A 3 L suction bottle needs a lid that holds 0.93 bar of vacuum, comes off by hand against about 40 N, lets the user see inside and survives steam at 121 °C. From the centre of the bottle's rim, the mouth is 157 mm wide and 20.5 mm deep, the rim 164 mm outside; a silicone lip seal, 5 mm high with a 149.7 mm bore, goes between lid and mouth. At x -17 mm hangs a float guide with 9 mm of M22 x 1.5 thread, whose 14 mm pad must meet its vacuum seat 1 mm below the rim, and that port takes a 7 mm bore hose on top. Waste enters through a push-on elbow with a 1:13 socket, 12.5 mm wide at its mouth, which should wedge 8 mm deep. Yearly need: 1,500.

Vacuum presses on the lid with 0.093 MPa x 19,360 mm² = 1,800 N. I therefore make it a dome, 22 mm high and 3.5 mm thick, in clear polycarbonate. A 164 mm brim passes the load to the bottle's rim.

- **Seal:** the 156 mm skirt has up to 0.5 mm of play a side. Its groove is 3 mm deep and 5.3 mm high, formed by two slides.
- **Vacuum port:** a narrow ring, 7.4 mm inside and 10.5 mm outside, meets the pad. The outlet tapers from 8.8 to 7.2 mm, so the hose stretches on. A threaded collar round the port holds the guide.
- **Waste port:** a 1:13 cone, 12 mm at its top, wedges in the elbow. The tube runs down to 44 mm below the rim, so waste leaves it well under the vacuum seat.
- **Handling:** a hollow arch, 112 mm wide and 53 mm high, gives a grip. A tab 15 mm beyond the brim lets a finger start the lid.

The part in build123d (millimetres):

```python
"""Lid."""

from build123d import *

WALL = 3
JAR_WALL = 3.5
RIM_D = 164
SKIRT_D, SKIRT_H, DOME_H = 156, 18, 22
SEAL_SEAT = 150
SEAL_Z = -15
SEAL_H = 5
LID_TAB = (15, 30)
LID_TAB_ANGLE = 45
ARCH_SPAN, ARCH_H, ARCH_X = 112, 53, (0, 14, 30, 32)
VACUUM_AT, VACUUM_HUB, SEAT_Z, LIQUID_AT, LIQUID_D, LIQUID_TOP = (-17, 0), 44, -1, (-28, -43), 12, 30
ELBOW_TAPER = 1 / 13
GUIDE_NECK = 22
GUIDE_THREAD = 9
HOSE_BORE = 7
BARB_D = 8.4
BARB_BORE = 4.5
BARB_L = 18


def cut(shape):
    add(shape, mode=Mode.SUBTRACT)


def outline(points):
    """A polygon; a third number rounds that corner."""
    turn = 1 if sum(a[0] * b[1] - a[1] * b[0] for a, b in zip(points, [*points[1:], points[0]])) > 0 else -1
    with BuildSketch() as sketch:
        Polygon(*[p[:2] for p in points[::turn]], align=None)
        for x, y, r in (p for p in points if len(p) == 3):
            fillet(sketch.vertices().sort_by_distance((x, y, 0))[0], r)
    return sketch.face()


def prism(points, z0, z1, plane=Plane.XY, taper=0):
    """An outline at z0, drawn to z1."""
    side = 1 if z1 > z0 else -1
    with BuildPart() as p:
        extrude(outline([(x, side * y, *r) for x, y, *r in points]), abs(z1 - z0), taper=taper)
    return plane.location * Pos(0, 0, z0) * Rot(90 - 90 * side, 0, 0) * p.part


def oblong(w, h, r=0, x=0, y=0):
    return [(x + i * w / 2, y + j * h / 2, r)[:3 if r else 2] for i, j in ((-1, -1), (1, -1), (1, 1), (-1, 1))]


def turned(points):
    """A closed outline of (diameter, z), revolved about z."""
    with BuildPart() as p:
        with BuildSketch(Plane.XZ):
            add(outline([(d / 2, *rest) for d, *rest in points]))
        revolve(axis=Axis.Z)
    return p.part


def spindle(points, bore=0, grooves=()):
    with BuildPart() as p:
        add(turned([(bore, points[0][1]), *points, (bore, points[-1][1])]))
        for d, z0, z1 in grooves:
            cut(rod(4 * d, z0, z1, bore=d))
    return p.part


def rod(d, z0, z1, end=None, bore=0):
    return turned([(bore, z0), (d, z0), (end or d, z1), (bore, z1)])


def arch(inset):
    """The lid's hollow grip."""
    a, b, c, d = ARCH_X
    with BuildPart() as p:
        with BuildSketch(Plane.YZ):
            Ellipse(ARCH_SPAN / 2 - inset, ARCH_H - inset)
        extrude(amount=d)
        add(prism([(a + inset, 0), (d - inset, 0), (c - inset, ARCH_H + 1), (b + inset, ARCH_H + 1)], -RIM_D, RIM_D, Plane.XZ), mode=Mode.INTERSECT)
        if inset:
            fillet(p.edges().filter_by_position(Axis.Z, 1, ARCH_H), inset / 2)
    return p.part


def hose_taper(z):
    return [(BARB_D + 0.4, z), (HOSE_BORE + 0.2, z + BARB_L)]


ceiling, rib = DOME_H - JAR_WALL, SEAL_Z + SEAL_H + 0.3
with BuildPart() as p:
    add(spindle([(SKIRT_D - 2, -SKIRT_H), (SKIRT_D, 2 - SKIRT_H), (SKIRT_D, rib + 2), (SEAL_SEAT, rib + 2, 1), (SEAL_SEAT, 0, 1), (RIM_D, 0),
                 (RIM_D - 0.1, JAR_WALL, 1), (136, JAR_WALL, 6), (76, DOME_H, 15)], grooves=[(SEAL_SEAT, SEAL_Z, rib)]))
    add(Rot(0, 0, LID_TAB_ANGLE) * prism(oblong(2 * LID_TAB[0], LID_TAB[1], 8, x=RIM_D / 2), 0, JAR_WALL, taper=1))
    dome, grip = p.part, arch(0)
    add(grip)
    fillet(new_edges(dome, grip, combined=p.part).filter_by(lambda e: abs(e.center().Y) < ARCH_SPAN / 2 - WALL), WALL / 2)
    cut(spindle([(SEAL_SEAT - 6, -SKIRT_H), (SEAL_SEAT - 6.6, 0, JAR_WALL / 2), (134, 0, 9), (74, ceiling, 12)]))
    cut(arch(WALL))
    with Locations(VACUUM_AT):
        add(spindle([(10.5, SEAT_Z), (11.5, ceiling, WALL / 2), (16, ceiling), (13, DOME_H), (12, VACUUM_HUB), *hose_taper(VACUUM_HUB)]))
        add(spindle([(GUIDE_NECK + 5, ceiling - GUIDE_THREAD), (GUIDE_NECK + 5.4, ceiling, WALL / 2), (GUIDE_NECK + 9, ceiling), (GUIDE_NECK + 9, ceiling + 1)], bore=GUIDE_NECK))
        cut(spindle([(7.4, SEAT_Z), (6.6, VACUUM_HUB - 4), (BARB_BORE + 0.5, VACUUM_HUB - 2), (BARB_BORE, VACUUM_HUB + BARB_L)]))
    with Locations(LIQUID_AT):
        add(spindle([(11.5, -44), (LIQUID_D + 18 * ELBOW_TAPER, LIQUID_TOP - 18), (LIQUID_D, LIQUID_TOP)]))
        cut(rod(8.4, -44, LIQUID_TOP, end=7))
        cut(prism([(-8, -48), (8, -48), (8, -25)], -8, 8, Plane.XZ))

result = p.part
```
